- Shows ratings, connections and serial number on the side of a pump motor, readable for the machine's life.
- It lies across upright cooling fins whose tips form a cylinder of 69.8 mm radius about the motor's axis.
- Two fins, 20.7° to either side of the plate's middle, have lands 7 mm wide, each with a hole for a 2 mm grooved pin with a 3.5 mm head, level with the plate's centre.
- A fan cover begins 23 mm above that centre and must come off freely.
- Coolant splash, oily hands and wiping.
- 3,000 a year, with changing data.

The plate has to bridge open gaps between fins without drumming or denting, and still follow a curve. Aluminium 5052 of 0.5 mm does both and stands up to coolant.

It measures 58 mm round the curve by 39 mm high. The pins sit 50 mm apart along the arc, so nearly 4 mm of metal remains from each pin's centre to the plate's end, and the upper edge stays 3.5 mm below the fan cover. Corners are rounded to 3 mm so that they don't catch a cloth or a hand.

The plate is cut by laser, which needs no tool at this volume, and rolled to the 69.8 mm radius of the fin tips. Rolled beforehand, it rests on the fins without pulling at its pins. The holes are 2.3 mm, a little over the pins, to take up the spread between the two drilled lands.

A blank plate would show none of its data, so serial number, ratings and connections are engraved by laser while the sheet is still flat. The capitals are 2.4 mm high and 0.1 mm deep, so that oil and wiping don't take them off, and 0.4 mm of metal remains beneath. The longest of the five lines is about 42 mm, and all keep more than 4 mm from the pin heads.

The model shows one plate; the laser changes the data from plate to plate. The currents, 3.1 A at 230 V and 1.6 A at 460 V, are worked out from an input of 1000 W at an assumed power factor of 0.8, and give way to those measured on the motor. The links put 230 V on each winding in delta, but 460 / 1.73 = 266 V in star, 15% more. The winding's designer is asked for a winding that stands 266 V and still gives 1 hp at 230 V.

The model, in OpenSCAD:

```openscad
// Nameplate. The origin is the middle of its back, on the fin tips; y points up and z outward from the motor.
// FRAME_TOP and PLATE_Z are heights above the pump's underside.

$fn = 96;

DIE_STOCK = 0.5;
FRAME_TOP = 470;
FRAME_DRAFT = 0.5;
FIN_R = 70;
PLATE_W = 58;
PLATE_H = 39;
PLATE_T = 0.5;
PLATE_Z = 447.5;
PLATE_PIN = 2;
PLATE_SPREAD = 20.7;

PLATE_R = FIN_R - (FRAME_TOP + DIE_STOCK - PLATE_Z) * tan(FRAME_DRAFT);
PLATE_CHORD = 2 * (PLATE_R + PLATE_T / 2) * sin(PLATE_W / 2 / PLATE_R * 180 / PI);
PLATE_CORNER = 3;

// Characters, each a path of the laser on a grid 2 wide and 4 high.
D0 = [[0, 0], [2, 0], [2, 4], [0, 4], [0, 0]];
D1 = [[0, 3], [1, 4], [1, 0]];
D2 = [[0, 4], [2, 4], [2, 2], [0, 2], [0, 0], [2, 0]];
D3 = [[0, 4], [2, 4], [2, 2], [0, 2], [2, 2], [2, 0], [0, 0]];
D4 = [[0, 4], [0, 2], [2, 2], [2, 4], [2, 0]];
D5 = [[2, 4], [0, 4], [0, 2], [2, 2], [2, 0], [0, 0]];
D6 = [[2, 4], [0, 4], [0, 0], [2, 0], [2, 2], [0, 2]];
D7 = [[0, 4], [2, 4], [1, 0]];
D8 = [[0, 2], [0, 4], [2, 4], [2, 0], [0, 0], [0, 2], [2, 2]];
D9 = [[2, 2], [0, 2], [0, 4], [2, 4], [2, 0], [0, 0]];
A = [[0, 0], [1, 4], [2, 0], [1.5, 2], [0.5, 2]];
H = [[0, 0], [0, 4], [0, 2], [2, 2], [2, 4], [2, 0]];
M = [[0, 0], [0, 4], [1, 2], [2, 4], [2, 0]];
N = [[0, 0], [0, 4], [2, 0], [2, 4]];
O = D0;
P = [[0, 0], [0, 4], [2, 4], [2, 2], [0, 2]];
R = [[0, 0], [0, 4], [2, 4], [2, 2], [0, 2], [2, 0]];
U = [[0, 4], [0, 0], [2, 0], [2, 4]];
V = [[0, 4], [1, 0], [2, 4]];
W = [[0, 4], [0, 0], [1, 2], [2, 0], [2, 4]];
Z = [[0, 4], [2, 4], [0, 0], [2, 0]];
DOT = [[1, 0], [1, 0]];
DASH = [[0, 2], [2, 2]];
SLASH = [[0, 0], [2, 4]];
GAP = [];

// Data of one plate; they change from plate to plate. The links give delta for 230 V and star for 460 V.
DATA = [
    // NO 000001
    [N, O, GAP, D0, D0, D0, D0, D0, D1],
    // 1 HP 3 PH 60 HZ 3400 RPM
    [D1, GAP, H, P, GAP, D3, GAP, P, H, GAP, D6, D0, GAP, H, Z, GAP, D3, D4, D0, D0, GAP, R, P, M],
    // 230/460 V 3.1/1.6 A
    [D2, D3, D0, SLASH, D4, D6, D0, GAP, V, GAP, D3, DOT, D1, SLASH, D1, DOT, D6, GAP, A],
    // 230 V U1-W2 V1-U2 W1-V2
    [D2, D3, D0, GAP, V, GAP, U, D1, DASH, W, D2, GAP, V, D1, DASH, U, D2, GAP, W, D1, DASH, V, D2],
    // 460 V U2-V2-W2
    [D4, D6, D0, GAP, V, GAP, U, D2, DASH, V, D2, DASH, W, D2]
];
DATA_H = 2.4;
DATA_LINE = 0.3;
DATA_STEP = 1.75;  // from character to character
DATA_PITCH = 6;  // from line to line
DATA_DEPTH = 0.1;

eps = 0.1;

module plate_pins() {
    for (side = [-1, 1])
        translate([0, 0, -PLATE_R])
            rotate([0, side * PLATE_SPREAD, 0])
                translate([0, 0, PLATE_R + PLATE_T])
                    children();
}

module shell() {
    translate([0, 0, -PLATE_R])
        rotate([90, 0, 0])
            linear_extrude(2 * PLATE_H, center = true)
                difference() {
                    circle(PLATE_R + PLATE_T, $fn = 720);
                    circle(PLATE_R, $fn = 720);
                }
}

module outline() {
    offset(r = PLATE_CORNER)
        square([PLATE_CHORD - 2 * PLATE_CORNER, PLATE_H - 2 * PLATE_CORNER], center = true);
}

module character(path) {
    for (k = [1 : len(path) - 1])
        hull()
            for (p = [path[k - 1], path[k]])
                translate((p - [1, 2]) * (DATA_H - DATA_LINE) / 4)
                    circle(DATA_LINE / 2, $fn = 8);
}

// The engraved characters, each set square to the curved face.
module engraving() {
    for (i = [0 : len(DATA) - 1])
        for (k = [0 : len(DATA[i]) - 1])
            if (DATA[i][k] != GAP)
                translate([0, ((len(DATA) - 1) / 2 - i) * DATA_PITCH, -PLATE_R])
                    rotate([0, (k - (len(DATA[i]) - 1) / 2) * DATA_STEP / (PLATE_R + PLATE_T) * 180 / PI, 0])
                        translate([0, 0, PLATE_R + PLATE_T - DATA_DEPTH])
                            linear_extrude(DATA_DEPTH + eps)
                                character(DATA[i][k]);
}

module plate() {
    difference() {
        intersection() {
            shell();
            linear_extrude(40, center = true)
                outline();
        }
        plate_pins()
            translate([0, 0, -2])
                cylinder(r = PLATE_PIN / 2 + 0.15, h = 2 + eps);
        engraving();
    }
}

plate();
```
